A dial gauge needs a rear cover by which it can also be bolted to a fixture. Distances are from the case's flat rear face.
- Closes a case 78 mm outside and 64.5 mm inside, and centres itself in it.
- The case has four M2.5 tapped holes at radius 35.3, at 45° to the spindle.
- Offers a 6.5 mm hole for the fixture's bolt, 11 mm behind the face and level with the case's centre. The hole runs crosswise, at right angles to the spindle.
- The spindle's axis lies 9 mm in front of the face. A hand may push along it with 100 N while the lug is bolted fast.
- Inside, the movement comes within 0.4 mm of the face out to radius 24.
- Workshop dust and oil mist. 3,000 a year, at low piece cost.

Cover and lug make one awkward shape. Cut from solid, it would turn nearly nine tenths of a thick disc into chips. At 3,000 a year a die pays, so it is cast in zinc and painted.

The cover is a 2 mm plate. A rib 64.2 mm across and 1 mm high centres it in the case's bore, and stays well outside the movement. The screw holes are countersunk, so no heads stand out.

The lug is a web in the spindle's plane, 5 mm thick at its foot, with 1.5° of draft on each side. It widens from a 15 mm eye to a 31 mm foot, where a 1 mm fillet joins it to the plate. The hand load gives 100 N × 20 mm = 2 Nm at the eye. Across the hole the web is 18.3 mm wide and 4.5 mm thick, with a section modulus of about 240 mm³, so the stress is some 8 MPa. The eye lies crosswise to the die's opening, so a slide cores it.

The model, in CadQuery:

```python
"""Lug back."""

from math import cos, radians, sin, tan
import cadquery as cq


def polar(r, angle):
    return r * cos(radians(angle)), r * sin(radians(angle))


def bolt_circle(r, count, start):
    return [polar(r, start + 360 * i / count) for i in range(count)]


EDGE = 0.3
M2_5_CLEAR = 2.9
M2_5_SINK = 5.6
CASE_D = 78
CASE_BORE = 64.5
CASE_BACK = -9
BACK_SCREWS = bolt_circle(35.3, 4, 45)
BACK_T, RIB_D, RIB_W, RIB_H = 2, CASE_BORE - 0.3, 1.5, 1
EYE_D, EYE_LEVEL, EYE_R, EYE_T, EYE_SLOPE, EYE_DRAFT = 6.5, -20, 7.5, 5, 35, 1.5  # standard back lug, 6.5 eye
EYE_HEIGHT = CASE_BACK - EYE_LEVEL

y, z = polar(EYE_R, EYE_SLOPE)
shoulder = EYE_HEIGHT + z
foot = y + (shoulder - BACK_T) * tan(radians(EYE_SLOPE))

lug = (
    cq.Workplane("YZ")
    .moveTo(-y, shoulder)
    .lineTo(-foot, BACK_T)
    .lineTo(foot, BACK_T)
    .lineTo(y, shoulder)
    .threePointArc((0, EYE_HEIGHT + EYE_R), (-y, shoulder))
    .close()
    .extrude(EYE_T / 2, both=True)
)

# the lug's flanks lean in from its foot by the draft angle
top = shoulder + EYE_R
half_top = EYE_T / 2 - (top - BACK_T) * tan(radians(EYE_DRAFT))
wedge = (
    cq.Workplane("XZ")
    .polyline([(-EYE_T / 2, BACK_T), (EYE_T / 2, BACK_T), (half_top, top), (-half_top, top)])
    .close()
    .extrude(CASE_D / 2, both=True)
)

# origin on the face that meets the case, z away from it
back = (
    cq.Workplane("XY")
    .circle(CASE_D / 2)
    .extrude(BACK_T)
    .faces(">Z")
    .edges()
    .chamfer(EDGE)
    .union(lug.intersect(wedge))
)
back = back.edges(
    cq.selectors.BoxSelector(
        (-EYE_T, -foot - 1, BACK_T - 0.1), (EYE_T, foot + 1, BACK_T + 0.1), boundingbox=True
    )
).fillet(1)

# locating rib
rib = cq.Workplane("XY").circle(RIB_D / 2).circle(RIB_D / 2 - RIB_W).extrude(-RIB_H)
back = back.union(rib)

back = (
    back.copyWorkplane(cq.Workplane("XY", origin=(0, 0, BACK_T)))
    .pushPoints(BACK_SCREWS)
    .cskHole(M2_5_CLEAR, M2_5_SINK, 90)
)

eye = cq.Workplane("YZ").center(0, EYE_HEIGHT).circle(EYE_D / 2).extrude(EYE_T, both=True)
result = back.cut(eye)
```
